Two of these carry the front lift arms of a tracked mower, one a side, so we need 300 a year. Datum is the inner end of the hull's boss; positions run outward.

The hull's boss goes from 0 to 60, with a 40 mm bore and 76 outside. Its inner end has two M8 threads on a 58 mm circle. The arm's boss runs from 60.5 to 132 and turns on the pin through two plain bushes of 40 mm bore, each 30 long. The pin can only go in from inside the hull.

The arm swings through 61°, slowly. Cylinder and attachment put 23 kN on the pin at the middle of the arm's boss. If one end of the attachment hits a stump, 23 kN more comes on top. Expect mud and pressure washing.

The pin sticks out of the hull like a short beam. The worst load, 46 kN, acts 36 mm outside the hull's boss: 1660 N m. At 39.94 mm diameter the modulus is 6255 mm³, so the stress is 265 MPa. Normalised C45 would have little left for shock, so it is 42CrMo4, zinc plated.

It is turned in one piece. The shank is 0.06 under the 40 mm bores, so that it slides in by hand, and 134 long, so it stands 2 out of the arm's boss and fills both bushes. The end has a slim lead for finding the second boss.

The head is 76 across, like the boss, and 10 thick. Two 9 mm holes on the 58 mm circle take M8 bolts. They keep the pin in and stop it turning, so that all the wear is in the bushes.

CAD program (build123d, mm):

```python
"""Lift pin."""

import math
from build123d import *

X, Y, Z = Vector(1, 0, 0), Vector(0, 1, 0), Vector(0, 0, 1)
CLEAR = {4: 4.5, 5: 5.5, 6: 6.6, 8: 9, 10: 11, 12: 13.5, 16: 17.5, 24: 26}  # ISO 273, medium
PIVOT_D = 40
BOSS_D = 76
PIVOT_PCD = 58
HULL_BOSS_Y, ARM_BOSS_Y = (226, 286), (286.5, 358)


def at(x, y, z, way=Z, turn=0):
    """A place whose z axis points along way."""
    way = Vector(way).normalized()
    return Plane((x, y, z), Y if abs(way.X) > 0.99 else X - way * way.X, way).location * Rot(0, 0, turn)


def polar(radius, angle, centre=(0, 0)):
    return (centre[0] + radius * math.cos(math.radians(angle)), centre[1] + radius * math.sin(math.radians(angle)))


def ring(pcd, count, start=0, centre=(0, 0)):
    return [polar(pcd / 2, start + 360 * k / count, centre) for k in range(count)]


def polygon(points, radii):
    """A flat face through the points, each corner rounded by its radius."""
    corners = []
    for k, (p, r) in enumerate(zip(points, radii)):
        u, v = (points[k - 1] - p).normalized(), (points[(k + 1) % len(points)] - p).normalized()
        half = math.radians(u.get_angle(v)) / 2
        corners.append((p + u * r / math.tan(half), p + (u + v).normalized() * (r / math.sin(half) - r), p + v * r / math.tan(half)) if r else (p,))
    edges = []
    for corner, following in zip(corners, corners[1:] + corners[:1]):
        edges += [Edge.make_three_point_arc(*corner)] if len(corner) > 1 else []
        edges.append(Edge.make_line(corner[-1], following[0]))
    return Face(Wire(edges))


def profile(corners):
    """A face from corners (x, y) or (x, y, radius)."""
    face = polygon([Vector(c[0], c[1]) for c in corners], [c[2] if len(c) > 2 else 0 for c in corners])
    return face if face.normal_at().Z > 0 else -face


def outline(*corners, mode=Mode.ADD):
    add(profile(corners), mode=mode)


def bore(d, depth, *places):
    """Holes that run from each place against its z axis, as a screw does."""
    add([Solid.make_cylinder(d / 2, depth).moved(p * Pos(0, 0, -depth)) for p in places], mode=Mode.SUBTRACT)


r, end = PIVOT_D / 2 - 0.03, ARM_BOSS_Y[1] - HULL_BOSS_Y[0] + 2
with BuildPart() as pin:
    with BuildSketch(Plane.XZ):
        outline((0, -10), (BOSS_D / 2 - 1, -10), (BOSS_D / 2, -9), (BOSS_D / 2, 0), (r, 0), (r, end - 2), (r - 1, end), (0, end))
    revolve(axis=Axis.Z)
    bore(CLEAR[8], 10, *[at(x, y, 0) for x, y in ring(PIVOT_PCD, 2)])

result = pin.part
```
